In a robot joint this case ties gear, output bearing and motor to the arm's link. Take z = 0 as the face that sits on the link, with the output toward +z. The link has twelve M3 threads on an 81 mm circle, the first at 15°, and a 3 mm dowel at 0°. From below comes a motor case 71.9 mm across, with an O-ring round it at z = 1.4, which ends at z = 3.2 in a 69.99 mm spigot up to z = 6. On that lies the gear's rigid ring, 70 mm across, from z = 6 to 13.5. A 50.8 mm flexible cup turns above it, up to the output bearing, which is 70 mm across and sits at z = 34.8. Sixteen M3 screws on a 62 mm circle run through bearing, case and ring into the motor case. A thin band with an 87.6 mm bore must sit firmly round the case and hide the link screws. The joint sees up to 162 N m, and grease must stay in. Yearly need: 200.

Every large fit here is round and on one axis, so the case is turned from 6061-T6 and then drilled.

A single 70 mm bore takes both the rigid ring and the motor's spigot, so gear and motor share one centre without a second fit. At the top a 2 mm deep recess, also 70 mm, centres the bearing. Between them the bore narrows to 53.2 mm, which gives the cup 1.2 mm all round and leaves metal for the sixteen long screw holes.

The bolting flange is 8 mm thick. Its twelve screws hold 12 × 2,500 N × 0.15 × 0.0405 m = 182 N m, above the 162 N m. The nose over it is 74 mm across: M3 heads on the 81 mm circle reach in to 75.5 mm, so they still sit flat. The flange's rim is 87.69 mm, 0.09 mm over the band's bore, and the band goes on warm. A short 72.1 mm skirt slips over the motor case and closes on its O-ring. The bearing's seat at z = 34.8 has no such ring: left bare, metal would lie on metal there and under the sixteen screw heads, and oil from the grease could creep out. Both therefore get a thin film of anaerobic flange sealant at assembly, on degreased metal. On the seat it is laid only outside the screw holes, so that none is squeezed into the bearing or the cup's room, and the sixteen screws are tightened before it sets.

CAD program (build123d, mm):

```python
"""Large gear case."""

from collections import namedtuple
from dataclasses import dataclass
from functools import cache
from build123d import *

SKIRT, SPLINE_Z, MOUNT_FLANGE = 3.2, 6, 8  # the gear case overlaps the motor case; the rigid ring's back; the bolting flange
BAND_WALL, PILOT, EDGE = 1.2, 2, 0.4  # EDGE: lead-in of every turned seat
FRONT_WALL = 8
CAP_THICK = 7.5
BRIDGE_BACK = 12
THERMAL_PAD = 0.5
TUBE_COLLAR = (12, 2)
FLANGE_THICK = 4
RING_PROUD = 0.5
RING_SPIGOT = (16, 1.5)
DOWEL = 3
SLIP = 0.03
SHRUNK = 0.09


@dataclass(frozen=True)
class Size:
    name: str
    barrel: float  # link and band diameter
    band: float  # band width
    gear: int  # strain wave frame size
    rated: float  # the lesser of the gear's average load and the motor's torque at 80 % efficiency
    peak: float  # the gear's repeated peak
    spline: tuple  # rigid ring: diameter, width, bolt circle
    cup: tuple  # flexible cup: pitch diameter, length, boss, bore, bolt circle
    cup_screws: tuple  # thread, length, count
    bearing: tuple  # crossed roller bearing: diameter, width, roller circle
    nose: float  # gear case diameter
    mount_pcd: float
    out_pcd: float
    out_screw: float
    screws: tuple  # in the bolting flange, in the rigid ring and on the output
    motor: tuple  # stator diameter, stack, length over windings, stator bore, rotor bore
    case: float  # motor case diameter
    cap: tuple  # rear cap: diameter, bolt circle
    torque: float  # of the motor
    motor_grams: tuple  # stator, windings, rotor
    brake: tuple  # slip torque, length, discs

    cup_z = property(lambda s: SPLINE_Z + s.cup[1])
    ring_z = property(lambda s: s.cup_z + s.bearing[1] + RING_PROUD)
    out_z = property(lambda s: s.ring_z + FLANGE_THICK)
    out_d = property(lambda s: s.bearing[2] - 1.5)
    wall_z = property(lambda s: SPLINE_Z - FRONT_WALL)
    stack_z = property(lambda s: s.wall_z - 1 - (s.motor[2] - s.motor[1]) / 2)
    cap_z = property(lambda s: s.wall_z - s.motor[2] - 2.5)
    brake_z = property(lambda s: s.cap_z - CAP_THICK)
    encoder_z = property(lambda s: s.brake_z - s.brake[1])
    bridge_z = property(lambda s: s.encoder_z - BRIDGE_BACK)
    board_z = property(lambda s: s.bridge_z - THERMAL_PAD)
    tube_z = property(lambda s: s.bridge_z + 0.2)
    collar_z = property(lambda s: s.ring_z + RING_SPIGOT[1])
    tube_top = property(lambda s: s.collar_z + TUBE_COLLAR[1])


LARGE = Size("Large", 90, 37, 20, 64, 107, (70, 7.5, 62), (50.8, 28.8, 32, 16, 24), (5, 10, 8), (70, 14, 50), 74, 81, 38, 4, (12, 16, 13), (60, 16, 25, 43, 33), 72, (71, 65.5), 0.8, (130, 69, 77), (1.3, 18, 2))
PITCH = {2.5: 0.45, 3: 0.5, 4: 0.7, 5: 0.8, 6: 1, 8: 1, 12: 1, 16: 1.5}
CLEAR = {2.5: 2.9, 3: 3.4, 4: 4.5, 5: 5.5, 6: 6.6}
DOWN = (Align.CENTER, Align.CENTER, Align.MAX)
FLIP = Rot(180, 0, 0)
Holes = namedtuple("Holes", "places kind d depth sink", defaults=(0,))  # each place looks out of its hole; kind: drill, flat, ream, tap, tap through


def circle_of(pcd, count, z=0, start=0, under=False):
    return [Rot(0, 0, start + k * 360 / count) * Pos(pcd / 2, 0, z) * (FLIP if under else Location()) for k in range(count)]


def drill(patterns):
    """Cuts hole patterns into the part that is being built; a blind thread has its core hole three pitches deeper."""
    for h in patterns:
        with Locations(*h.places):
            Cylinder(h.d / 2, h.depth, align=DOWN, mode=Mode.SUBTRACT)
            if h.kind == "tap":
                Cylinder(core_drill(h.d) / 2, h.depth + 3 * PITCH[h.d], align=DOWN, mode=Mode.SUBTRACT)
            if h.sink:
                Cone(0, h.sink / 2, h.sink / 2, align=DOWN, mode=Mode.SUBTRACT)


def core_drill(d):
    return round(d - PITCH[d], 2)


def chamfered(corners):
    """Corners (diameter, z) or (diameter, z, chamfer) as points (radius, z)."""
    points, out = [Vector(c[0] / 2, c[1]) for c in corners], []
    for k, corner in enumerate(corners):
        ways = [(points[(k + step) % len(points)] - points[k]).normalized() * corner[2] for step in (-1, 1)] if len(corner) > 2 else [Vector()]
        out += [((points[k] + way).X, (points[k] + way).Y) for way in ways]
    return out


def half_section(corners):
    with BuildSketch(Plane.XZ) as section:
        with BuildLine():
            Polyline(chamfered(corners), close=True)
        make_face()
    return section.sketch


def turned(corners, holes=()):
    with BuildPart() as part:
        revolve(half_section(corners), Axis.Z)
        drill(holes)
    return part.part


def mount_places(size, z=0, under=False):
    return circle_of(size.mount_pcd, size.screws[0], z, 180 / size.screws[0], under)


def mount_dowel(size, z=0, under=False):
    return circle_of(size.mount_pcd, 1, z, under=under)


def case_places(size, z, under=False):
    return circle_of(size.spline[2], size.screws[1], z, under=under)


def gear_case_section(size):
    top, band_seat, cup_room = size.cup_z + PILOT, size.barrel - 2 * BAND_WALL + SHRUNK, size.cup[0] + 2.4
    return [(size.case + 0.1, 0, EDGE), (band_seat, 0, EDGE), (band_seat, MOUNT_FLANGE, EDGE), (size.nose, MOUNT_FLANGE), (size.nose, top, EDGE),
            (size.bearing[0], top, EDGE), (size.bearing[0], size.cup_z), (cup_room, size.cup_z, EDGE), (cup_room, SPLINE_Z + size.spline[1], EDGE),
            (size.spline[0], SPLINE_Z + size.spline[1]), (size.spline[0], SKIRT + 0.2, EDGE), (size.case + 0.1, SKIRT + 0.2)]


def gear_case_holes(size):
    return [Holes(case_places(size, SPLINE_Z + size.spline[1], True), "drill", CLEAR[3], size.cup[1] - size.spline[1]),
            Holes(mount_places(size, under=True), "drill", CLEAR[3], MOUNT_FLANGE), Holes(mount_dowel(size, under=True), "ream", DOWEL + SLIP, MOUNT_FLANGE)]


@cache
def make_gear_case(size):
    """At assembly the bearing's seat, outside the screw holes, and the heads of the long screws get anaerobic flange sealant."""
    return turned(gear_case_section(size), gear_case_holes(size))


result = make_gear_case(LARGE)
```
